A sealed sewer robot has a gas-filled body made of a lower housing and a hood. Both end against one flat bulkhead, and this part seals that joint. Heights are from the floor, widths from the centre line.

- The joint face runs from 19 to 114 high. It is 70 wide up to 90 high and 80 wide above, with 2 mm bevels at the top corners.
- A raised land on the bulkhead, 55 wide and from 26 to 110 high, stops the parts with a gap of 1.6 mm round it.
- The room inside is 56 wide; the hood's roof is 3.5 thick at its thinnest.
- Housing and hood meet 74 high on a flat gasket of their own, the hood gasket, pressed to 0.8 mm. Its two ends butt against this part, one on each side.
- Two M4 screws cross the joint at 34.5 either side, 106 high. They draw the hood on last, sliding it 1 mm.
- 0.5 bar inside, sewage outside, some oil.
- 40 a year.

The gap is fixed at 1.6 mm by a hard stop, so I choose the squeeze through the sheet: 2 mm nitrile is pressed by 20%. An O-ring cord would cross the split between housing and hood on a narrow line. A flat frame bridges it over its whole width. Butted rubber alone can leak at the corners, so a dab of sealant joins each end of the hood gasket to the frame.

The sheet is laser-cut, which needs no die at 40 a year. The outline stays 1 mm inside the narrow faces, 68 wide, and widens to 80 from 91 high, where the body is full width. The window is 56 wide and runs from 25.5 to 110.5, so it slips over the land with 0.5 mm all round. That leaves 6 mm of rubber at the sides, 5.5 at the bottom and 3.5 along the top, as wide as the thin roof.

The two screw holes are 4.5 mm. They keep 4.2 mm of rubber toward the room, so the screws stay outside the seal.

The model, in CadQuery:

```python
"""End gasket, lying flat: x is the width from the centre line, y the height from the floor, z the thickness."""

import cadquery as cq

BODY_Y = 40
BOTTOM = 19
ROOM_Y = 28
WELL_Y = 35
END_GASKET = 2
HOOD_TOP = 114
HOOD_WALL = 3.5
BULKHEAD_HEEL = 26
METRIC = {1.6: (0.35, 1.8, 3, 1.5), 2: (0.4, 2.4, 3.8, 1.5), 2.5: (0.45, 2.9, 4.5, 2), 3: (0.5, 3.4, 5.5, 2.5),
          4: (0.7, 4.5, 7, 3), 5: (0.8, 5.5, 8.5, 4), 6: (1, 6.6, 10, 5), 8: (1.25, 9, 13, 6)}

SIDES = (-1, 1)
HOOD_TIES = [(s * 34.5, 106) for s in SIDES]


def rect(a0, a1, b0, b1):
    return cq.Workplane("XY").center((a0 + a1) / 2, (b0 + b1) / 2).rect(a1 - a0, b1 - b0)


# seals the bulkhead to housing and hood; a dab of sealant joins the hood gasket's two ends to it
gasket = (
    cq.Workplane("XY")
    .polyline([
        (-WELL_Y + 1, BOTTOM + 1),
        (WELL_Y - 1, BOTTOM + 1),
        (WELL_Y - 1, 91),
        (BODY_Y, 91),
        (BODY_Y, HOOD_TOP - 2),
        (BODY_Y - 2, HOOD_TOP),
        (-BODY_Y + 2, HOOD_TOP),
        (-BODY_Y, HOOD_TOP - 2),
        (-BODY_Y, 91),
        (-WELL_Y + 1, 91),
    ])
    .close()
    .extrude(END_GASKET)
    .cut(rect(-ROOM_Y, ROOM_Y, BULKHEAD_HEEL - 0.5, HOOD_TOP - HOOD_WALL).extrude(END_GASKET))
    .cut(cq.Workplane("XY").pushPoints(HOOD_TIES).circle(METRIC[4][1] / 2).extrude(END_GASKET))
)

result = gasket
```
